When a drone lands on its charging base, a sprung shoe under its skid must find a live surface. Design that surface.

- Datum: the point where the shoe touches after a perfect landing; x points outboard.
- The shoe is 12 mm wide in y and presses with 4.5 N. The drone may land 35 mm off in any direction.
- Current is 10 A at 25.2 V, brought by a lead from below.
- It lies in a 3 mm deep pocket in a 10 mm plastic deck and must finish flush, because skids slide over it.
- A rib touches the deck's underside from x -9 to x 13; nothing may protrude there.
- The deck's rim screws begin 90 mm outboard. The next live surface is centred 210 mm away in y.
- Indoor air, frequent landings, no bare corrosion.
- 160 a year.

The landing error sets the area. The shoe needs 70 mm of travel in x, and 70 + 12 = 82 mm in y. I make the plate 92 x 116 mm and place its centre 6 mm inboard of the nominal touch. That leaves about 40 mm outboard and 52 mm inboard.

Brass C260, 3 mm thick, fills the pocket, carries 10 A with ease and takes solder, so the lead's screw can be soldered in. Plating in dark tin-nickel keeps the surface from tarnishing. The outline is laser cut, with 3 mm corners.

Three M3 screws hold it: two at 23 mm inboard of the plate's centre and one at 37 mm outboard. Their nuts therefore fall on either side of the rib. The countersinks are 6.8 mm wide and 1.7 mm deep, so the heads stay below the shoe and a straight edge remains under each.

CAD program (build123d, mm):

```python
"""Contact plate. The origin is the middle of its underside; the brief's datum, the touch point, lies on its top at about x 6, z 3."""

from build123d import *

UP, DOWN = (0, 0, 1), (0, 0, -1)
ON = (Align.CENTER, Align.CENTER, Align.MIN)
CUT = Mode.SUBTRACT
CLEAR = {2.5: 2.9, 3: 3.4, 4: 4.5}
SINK_D = {3: 6.8, 4: 9}
CONTACT_SIZE = (92, 116)
CONTACT_T = 3
CONTACT_HOLES = [(-23, -35), (-23, 35), (37, 0)]  # the first takes the plate's lead; on the base's other side, where the plate is turned half round, the second does
CONTACT_CORNER = 3


def facing(at, way=UP):
    """A place at that point with its z axis along way."""
    return Location(Plane(origin=at, z_dir=way))


def through_holes(spots, d, start=-100, depth=200):
    with Locations(*[(x, y, start) for x, y in spots]):
        Cylinder(d / 2, depth, align=ON, mode=CUT)


def countersink(at, way, d, sink):
    with Locations(facing(at, way)):
        Cone(sink / 2, d / 2, (sink - d) / 2, align=ON, mode=CUT)


def slab(size, corner, height):
    with BuildPart() as body:
        with BuildSketch():
            RectangleRounded(*size, corner)
        extrude(amount=height)
    return body.part


with BuildPart() as plate:
    add(slab(CONTACT_SIZE, CONTACT_CORNER, CONTACT_T))
    through_holes(CONTACT_HOLES, CLEAR[3])
    for x, y in CONTACT_HOLES:
        countersink((x, y, CONTACT_T), DOWN, CLEAR[3], SINK_D[3])

result = plate.part
```
